This part closes the back of a screwdriving machine's base and carries its connections. x runs from the machine's middle to the right, seen from the front; z from the bench.

- Base: 710 mm wide, z 12 to 176, upper corners cut 25 × 20 mm.
- M4 threads for it: x ±90 and ±270, z 28 and 169.7.
- Fan, 80 mm, blowing out: x 0, z 95, holes 71.5 mm square. Fresh air enters beside it.
- Mains inlet, 220 V: x −230, z 110, body 27.1 × 31.6 mm, M3 screws 40 mm apart.
- Filter regulator, 0.32 kg: x 130, z 104, M5 screws 56 mm apart, a lead through its middle.
- Air manifold outside: M4 threads at x 227 and 250, fitting through at x 268, z 104.
- Two M16 sockets: x ±300, z 125.
- Earth lead, M4 ring: x −259.5, z 75.
- Fingers must not reach the fan.
- 300 a year.

A flat sheet is enough, because the base supports it along its top and bottom with eight screws. It is laser-cut from 1.52 mm DC01 and powder coated, so its openings need no press tool.

The thickness decides the threads. M3 has three turns in 1.52 mm, enough for the mains inlet, so those holes are tapped. M5 would have fewer than two, so the regulator's screws go into clinch nuts in 6.4 mm holes.

The fan blows through eleven slots, 4 mm wide. A finger does not fit through, but its tip dips in, and the blades turn only about 7 mm behind the outer face. ISO 13857 asks for 10 mm behind slots over 4 and up to 6 mm wide, so 5 mm slots would miss by about 3 mm. Behind 4 mm slots, 2 mm is enough; eleven of them at a pitch of 6.5 mm keep about 2,500 mm² open. A fingertip's reach is still to be tested. Nine other slots, 95 mm long, let air in on the left. They open 9 × 470 = 4,200 mm², against about 2,500 mm² before the fan, so the intake does not throttle it.

Powder coat insulates, so the screws cannot be trusted to earth the panel. A clinch stud M4 takes the earth lead.

The model, in CadQuery:

```python
"""Rear panel."""

import math
import cadquery as cq

PANEL = 1.52
PLATE = 12.7
CLEARANCE = {4: 4.5}


def pair(half, middle=0):
    return (middle - half, middle + half)


def row(count, pitch, middle=0):
    return [middle + (k - (count - 1) / 2) * pitch for k in range(count)]


def grid(xs, zs):
    """Every point (x, z) with these coordinates."""
    return [(x, z) for x in xs for z in zs]


INLET_CUT_W = 27.5
INLET_CUT_H = 32
FAN_HOLES = 71.5
BASE_HALF, CORE, BASE_D = 355, 330, 780
FLOOR_Z = 12
DECK_Z = 176
CHEEK_DROP = 20
REAR_Y = BASE_D - PANEL
REAR_FIX = grid(row(4, 180), (28, DECK_Z - PLATE / 2))
FAN_AT, INLET_AT, REGULATOR_AT = (0, 95), (-230, 110), (130, 104)
FAN_FIX = grid(pair(FAN_HOLES / 2, FAN_AT[0]), pair(FAN_HOLES / 2, FAN_AT[1]))
INLET_FIX = grid(pair(20, INLET_AT[0]), [INLET_AT[1]])
REGULATOR_FIX = grid(pair(28, REGULATOR_AT[0]), [REGULATOR_AT[1]])
LINKS = grid(pair(300), [125])
MANIFOLD_THROUGH = (268, REGULATOR_AT[1])
MANIFOLD_FIX = grid((227, 250), [REGULATOR_AT[1]])
PANEL_EARTH = (row(4, 15, -267)[2], 75)

# The sketch plane is the panel's inner face, with x along x and y along z
panel = (
    cq.Workplane("XZ", origin=(0, REAR_Y, 0))
    .polyline([
        (BASE_HALF, FLOOR_Z),
        (BASE_HALF, DECK_Z - CHEEK_DROP),
        (CORE, DECK_Z),
        (-CORE, DECK_Z),
        (-BASE_HALF, DECK_Z - CHEEK_DROP),
        (-BASE_HALF, FLOOR_Z),
    ])
    .close()
    .extrude(-PANEL)
    .edges("|Y")
    .fillet(3)
)

panel = panel.pushPoints(REAR_FIX + FAN_FIX + MANIFOLD_FIX).hole(CLEARANCE[4])

for dz in row(11, 6.5):  # fan grille; wider slots would let a fingertip reach the blades
    travel = round(2 * math.sqrt(35 ** 2 - dz ** 2))
    panel = (
        panel.pushPoints([(FAN_AT[0], FAN_AT[1] + dz)])
        .slot2D(travel + 4, 4)
        .cutBlind(-PANEL)
    )

panel = (
    panel.pushPoints(grid([-115], row(9, 8, FAN_AT[1])))
    .slot2D(90 + 5, 5)
    .cutBlind(-PANEL)  # air inlet
)

inlet_cut = (
    cq.Workplane("XZ", origin=(INLET_AT[0], REAR_Y, INLET_AT[1]))
    .rect(INLET_CUT_W, INLET_CUT_H)
    .extrude(-PANEL)
    .edges("|Y")
    .fillet(1)
)
panel = panel.cut(inlet_cut)

panel = (
    panel.pushPoints(INLET_FIX).hole(3)
    .pushPoints(REGULATOR_FIX).hole(6.4)  # clinch nuts M5
    .pushPoints(LINKS).hole(16.2)
    .pushPoints([MANIFOLD_THROUGH, REGULATOR_AT]).hole(17)  # air, and the pressure switch's lead
    .pushPoints([PANEL_EARTH]).hole(4)  # clinch stud M4
)

result = panel
```
